Needed at 800 a year, this is the pressure tube of a single-acting lifting cylinder for 230 bar, with a 50 mm piston whose seal measures 51.2 mm when free. Heights run from the lower pin: a welded foot closes the tube with its shoulder at 100 mm and a 49.9 mm spigot up to 108, the seal works between 122 and 442, and a guide sleeve screws in by M55 x 1.5, seats its flange at 622 and reaches down to 586. Above the piston the space breathes through an M8 vent, and if the limit switch fails the rod pulls on the sleeve with 45 kN.

Honed tube is sold in 50 H8 x 60, so the long sealing bore needs no work here. In S355 the 5 mm wall sees 23 MPa x 50 / (2 x 5) = 115 MPa.

The tube is cut to 522 mm. Its lower edge is bevelled 3 mm for the foot's weld. The upper end is bored to 53 mm down to 570 mm, then tapers to 50 mm over 6 mm. The seal, 51.2 mm when free, therefore passes the thread and the vent hole untouched and is squeezed gently by the cone.

The M55 thread is 22 mm long, with a relief below it. That is the weakest ring, 417 mm², and the 45 kN pull makes 108 MPa there. It never sees oil pressure, because the seal stays 120 mm below the cone. The 8 mm vent hole at 578 mm lies just under the sleeve's end, so the sleeve can't cover it.

CAD program (CadQuery, mm):

```python
"""Barrel."""

import cadquery as cq

BORE = 50
BARREL_D = 60
BARREL_Z = 100
BARREL_TOP = 622
GLAND_THREAD = 55
GLAND_THREAD_L = 22
BODY_D = 54
VENT_Z = 578
MOUTH_D, MOUTH_Z, LEAD_IN = 53, 570, 6  # the seal passes thread and vent untouched, and meets the bore by a cone


def turned(section):
    """A round piece about z, from the corners (diameter, z) of its half section."""
    return (
        cq.Workplane("XZ")
        .polyline([(d / 2, z) for d, z in section])
        .close()
        .revolve(360, (0, 0, 0), (0, 1, 0))
    )


THREAD_END, RELIEF_END, THREAD_CORE = BARREL_TOP - GLAND_THREAD_L, BARREL_TOP - GLAND_THREAD_L - 4, GLAND_THREAD - 1.6
BARREL = [(BORE, BARREL_Z), (BODY_D, BARREL_Z), (BARREL_D, BARREL_Z + 3), (BARREL_D, BARREL_TOP), (GLAND_THREAD, BARREL_TOP), (GLAND_THREAD, THREAD_END),
          (GLAND_THREAD + 0.4, THREAD_END), (GLAND_THREAD + 0.4, RELIEF_END), (THREAD_CORE, RELIEF_END), (MOUTH_D, RELIEF_END - 2), (MOUTH_D, MOUTH_Z),
          (BORE, MOUTH_Z - LEAD_IN)]

vent = cq.Workplane("YZ", origin=(-BARREL_D / 2, 0, VENT_Z)).circle(4).extrude(10)
barrel = turned(BARREL).cut(vent)

result = barrel
```
